- Gives a pump's control panel six keys to press and seven lit points, in one part.
- It lies in the 4 mm gap between the back of the 2 mm panel and a circuit board.
- Datum: the centre of the lower key, seen from outside; x right, y up, in mm.
- Panel holes for keys, 11.6 across: (0,0), and y 24 at x 0, 16, 32, 48, 64.
- Panel holes for lamps, 5 across: y 12.5, at x −16 to 80, every 16.
- Behind each key hole the board has a switch 2.4 high, within a 13 mm circle. Behind each lamp hole is a lamp under 2.4 high, within a 4 mm circle.
- Free room in the gap: x −23 to 96, y 5.5 to 32.8; also x −23 to 27 down to y −10.
- A finger presses with up to 10 N.
- Used day and night at 10 to 40 °C. Yearly need: 4,000.

Keys that move and windows that pass light can be one piece if the material is both soft and clear, so the pad is compression moulded in clear silicone. It is 4 mm thick, as deep as the gap, and panel and board hold it without fasteners.

Each key is 11 mm across, 0.3 mm clear of its hole all round, and stands 0.9 mm proud of the panel so that a finger finds it. Behind it is a 13.5 mm pocket with a roof only 0.7 mm thick round the key. This web bends when the key is pressed, while the 2.5 mm walls between neighbouring key pockets rest on the board. A 4 mm pill under the key ends just at the switch's top, so there is little lost travel. At 10 N it bears 10 / 12.6 = 0.8 MPa.

The lamp pips are 4.5 mm across, with a 4.4 mm pocket over each lamp, and lead its light to the front.

The mould parts on the pad's back, so any flash stays out of sight and off the keys.

CAD program (CadQuery, mm):

```python
"""Keypad. Clear silicone between panel and board: the keys press switches, the pips carry the lamps' light.

Seen from outside, x runs right and y up, with the lower key's centre at (-72, -137); z runs outward from the panel's back.
"""

import cadquery as cq

TRAY_T = 2
KEYS_AT = [(z, -113) for z in (-72, -56, -40, -24, -8)] + [(-72, -137)]  # x, y
LAMPS_AT = [(z, -124.5) for z in (-88, -72, -56, -40, -24, -8, 8)]
KEY_D = 11
LAMP_D = 4.5
POST_L = 6


def turned(places, *profile):
    """Solids of revolution about z from (radius, z) corners, one at each place."""
    solid = cq.Workplane("XZ").polyline(profile).close().revolve(360, (0, 0, 0), (0, 1, 0)).val()
    return cq.Workplane("XY").pushPoints(places).eachpoint(lambda loc: solid.moved(loc))


KEYPAD_DEEP, KEY_POCKET, LAMP_POCKET, KEY_WEB, SWITCH_H = POST_L - TRAY_T, 13.5, 4.4, 0.7, 2.4

keypad = cq.Workplane("XY").center(-40, -117.5).rect(106, 26).extrude(-KEYPAD_DEEP).edges("|Z").fillet(2)
keypad = keypad.union(
    cq.Workplane("XY")
    .center(KEYS_AT[-1][0], KEYS_AT[-1][1] + 1)
    .rect(16, 18)
    .extrude(-KEYPAD_DEEP)
    .edges("|Z")
    .fillet(2)
)

for places, d, pocket, roof in (
    (KEYS_AT, KEY_D, KEY_POCKET, -KEY_WEB),
    (LAMPS_AT, LAMP_D, LAMP_POCKET, SWITCH_H - KEYPAD_DEEP),
):
    keypad = keypad.union(
        turned(places, (0, 0), (d / 2, 0), (d / 2 - 0.1, TRAY_T + 0.3), (d / 2 - 0.8, TRAY_T + 0.9), (0, TRAY_T + 0.9))
    ).cut(
        turned(places, (0, -KEYPAD_DEEP), (pocket / 2, -KEYPAD_DEEP), (pocket / 2 - 0.1, roof), (0, roof))
    )

# each key hangs in a thin web, with a pill just over its switch
keypad = keypad.union(
    turned(KEYS_AT, (0, SWITCH_H - KEYPAD_DEEP), (2, SWITCH_H - KEYPAD_DEEP), (2.3, 0), (0, 0))
)

result = keypad
```
